Needed: a lid for the service opening in a welding robot's upper arm, at the shoulder. Through it a fitter reaches the joint's screws and cables. Twelve a year.

The arm has a flat round seat, 192 mm across, with a 156 mm opening. Six M4 threads, 9 mm deep, lie evenly on a 178 mm circle. Between seat and lid lies a rubber gasket, 192 mm outside and 166 mm inside, which is squeezed from 1 to 0.8 mm. The screws are M4 x 12 with button heads, 7.6 mm across.

The lid must keep out grinding dust and stray spatter, and carries no load but the squeeze of its gasket. It faces outward on a moving arm, so no corner should catch a sleeve or a cable. Weight counts a little.

Twelve lids a year pay for no mould, and a milled one would be mostly chips. Laser-sintered PA12 needs no tool and is light.

The rim does the sealing, so it gets the thickness: 5 mm, over the gasket's full width. The screws are 89 mm apart, and a thinner rim would bow between them and leave the gasket slack. With 5 mm of rim and 0.8 mm of gasket, an M4 x 12 reaches 6.2 mm into its thread.

The middle only has to close the hole, so it is a 3 mm skin. I raise it 3 mm above the rim on a sloping shoulder and hollow it from below. The dished shape is stiffer than a flat skin. The shoulder starts at 166 mm diameter, which leaves the screw heads room to sit flat.

The outer edge is rounded to 2.5 mm so that nothing catches on it.

The part in build123d (millimetres):

```python
"""Shoulder cover."""

import math
from collections import namedtuple
from dataclasses import dataclass
from build123d import *

UPPER_L = 600


@dataclass(frozen=True)
class Reducer:
    """A hollow reducer with its own output bearing. z = 0 is its flange's seat, and the output looks up."""
    name: str
    sold_as: str
    ratio: float
    grams: tuple  # housing with bearings, output, input
    od: float
    flange: float
    bolts: tuple  # count, circle, thread
    body: float
    depth: float
    out_z: float
    out_d: float
    out_bolts: tuple
    in_z: float
    in_d: float
    in_bolts: tuple
    bore: float
    seal: tuple = ()  # of the cable tube, in the output: bore, outside, width

    top = property(lambda r: r.out_z - PILOT - 3)  # of the housing


BIG_RV = Reducer("Large cycloidal", "cycloidal reducer, hollow, size 50C, 32.54 to 1, 490 N m at a mean 15 rpm, 554 at 10 rpm", 32.54, (6200, 7980, 420), 222, 22, (8, 207, 8), 190, 16, 48, 160, (6, 130, 12), 20, 84, (4, 73, 5), 57, (55, 68, 8))
SMALL_RV = Reducer("Small cycloidal", "cycloidal reducer, hollow, size 27C, 36.57 to 1, 265 N m", 36.57, (3600, 4560, 340), 181, 18, (8, 169, 6), 156, 16, 42, 124, (6, 98, 10), 20, 70, (4, 59, 5), 43, (40, 52, 7))
PILOT = 3
CASE_T = 48
TURRET_SEAT = -25
Hub = namedtuple("Hub", "x reducer seat lid d opening")
HUBS = [Hub(0, BIG_RV, TURRET_SEAT + CASE_T + BIG_RV.out_z, 154, 192, 156), Hub(UPPER_L, SMALL_RV, CASE_T + SMALL_RV.out_z, 168, 152, 120)]
ON = (Align.CENTER, Align.CENTER, Align.MIN)
CLEAR = {2.5: 2.9, 3: 3.4, 4: 4.5, 5: 5.5, 6: 6.6, 8: 9, 10: 11, 12: 13.5, 16: 17.5, 20: 22}


def level(z):
    return Pos(0, 0, z)


def polar(r, angle):
    return r * math.cos(math.radians(angle)), r * math.sin(math.radians(angle))


def ring(count, circle, start=0.0):
    return [polar(circle / 2, start + k * 360 / count) for k in range(count)]


def rod(d, z0, z1, at=Location()):
    return Solid.make_cylinder(d / 2, z1 - z0, Plane(at * level(z0)))


def chamfered(profile):
    """Corners (diameter, z) or (diameter, z, chamfer) of a turned piece, as points (radius, z)."""
    spots, points = [Vector(p[0] / 2, p[1]) for p in profile], []
    for k, p in enumerate(profile):
        sides = (spots[k - 1], spots[(k + 1) % len(spots)])
        points += [spots[k] + (s - spots[k]).normalized() * p[2] for s in sides] if len(p) > 2 else [spots[k]]
    return [(round(p.X, 4), round(p.Y, 4)) for p in points]


def turned(profile):
    return Solid.revolve(Face(Wire.make_polygon([(r, 0, z) for r, z in chamfered(profile)])), 360, Axis.Z)


def remove(*solids):
    add(list(solids), mode=Mode.SUBTRACT)


def lid_screws(d):
    return ring(3 if d < 100 else 6, d - 14, 90)


COVER_T = 5
d = HUBS[0].d

with BuildPart() as cover:
    Cylinder(d / 2, COVER_T, align=ON)
    fillet(cover.edges().sort_by(Axis.Z)[-1], 2.5)
    add(turned([(0, COVER_T), (d - 26, COVER_T), (d - 40, COVER_T + 3), (0, COVER_T + 3)]))
    remove(turned([(0, 0), (d - 32, 0), (d - 46, COVER_T), (0, COVER_T)]), *[rod(CLEAR[4], 0, COVER_T, Pos(*spot)) for spot in lid_screws(d)])

result = cover.part
```
